Motor drives sit on a sheet-metal tray inside a round housing. Shoes under the tray carry it on the housing's bore and lead the heat to the wall.

- Datum: the housing's axis. Bore radius 99 mm; tray underside 48 mm below the axis; tray width 170 mm.
- A self-adhesive pad, 1.5 mm thick and 3 W/mK, goes between shoe and bore, squeezed by 0.3 mm.
- Two M4 countersunk screws come down through the tray, 40 mm either side of the middle, and reach 9 mm into the shoe.
- The next shoe may be only 35 mm farther along.
- Heat: up to 30 W for each shoe.
- Dry air inside.
- 72 a year.

Solid 6061-T6 conducts the heat straight down. The curved face gets a radius of 97.8 mm, which is the bore less the squeezed pad.

I mill the outline from 25 mm plate, so the two broad sides need no machining, and 10 mm stays free to the next shoe. The flat top is 164 mm wide, just inside the tray's edges. Trimming it there leaves short upright ends in place of sharp tips.

With about 4,600 mm² of pad, 30 W costs 0.0012 / (3 × 0.0046) × 30 = 2.6 K. The metal adds about 1.5 K.

Two M4 threads, 11 mm deep, take the screws. Each shoe weighs about 0.4 kg, which I accept for the short heat path.

The model, in build123d:

```python
"""Tray shoe. About the tube's axis."""

from build123d import *

TUBE_BORE = 100
TRAY_T = 3
TRAY_Y = -45
TRAY_W = 170
PAD_T, PAD_SQUEEZE = 1.5, 0.3
SHOE_T = 25
SHOE_R = TUBE_BORE - 1 - PAD_T + PAD_SQUEEZE
SHOE_BOLT = 40
COARSE = {3: 0.5, 4: 0.7, 5: 0.8, 6: 1, 8: 1.25, 10: 1.5, 12: 1.75}
DOWN = (Align.CENTER, Align.CENTER, Align.MAX)
X, Y, Z = Vector(1, 0, 0), Vector(0, 1, 0), Vector(0, 0, 1)


def at(x=0, y=0, z=0, up=Z, right=None):
    """A place: its origin, and where its own z and x point."""
    up = Vector(up)
    return Location(Plane((x, y, z), x_dir=right or (Y if abs(up.normalized().X) > 0.5 else X), z_dir=up))


def drill(d, depth):
    Cylinder(d / 2, depth, align=DOWN, mode=Mode.SUBTRACT)


def tap(d, depth, pitch=None, drilled=None):
    """A tapped hole, with its drill three pitches deeper unless told."""
    pitch = pitch or COARSE[d]
    drill(d, depth)
    drill(round(d - pitch + 0.01, 1), drilled or depth + 3 * pitch)


top = TRAY_Y - TRAY_T
with BuildPart() as piece:
    with BuildSketch():
        Circle(SHOE_R)
        with Locations((0, top)):
            Rectangle(TRAY_W - 6, SHOE_R, align=(Align.CENTER, Align.MAX), mode=Mode.INTERSECT)
    extrude(amount=SHOE_T / 2, both=True)
    with Locations(*[at(side * SHOE_BOLT, top, 0, Y) for side in (-1, 1)]):
        tap(4, 11)

result = piece.part
```
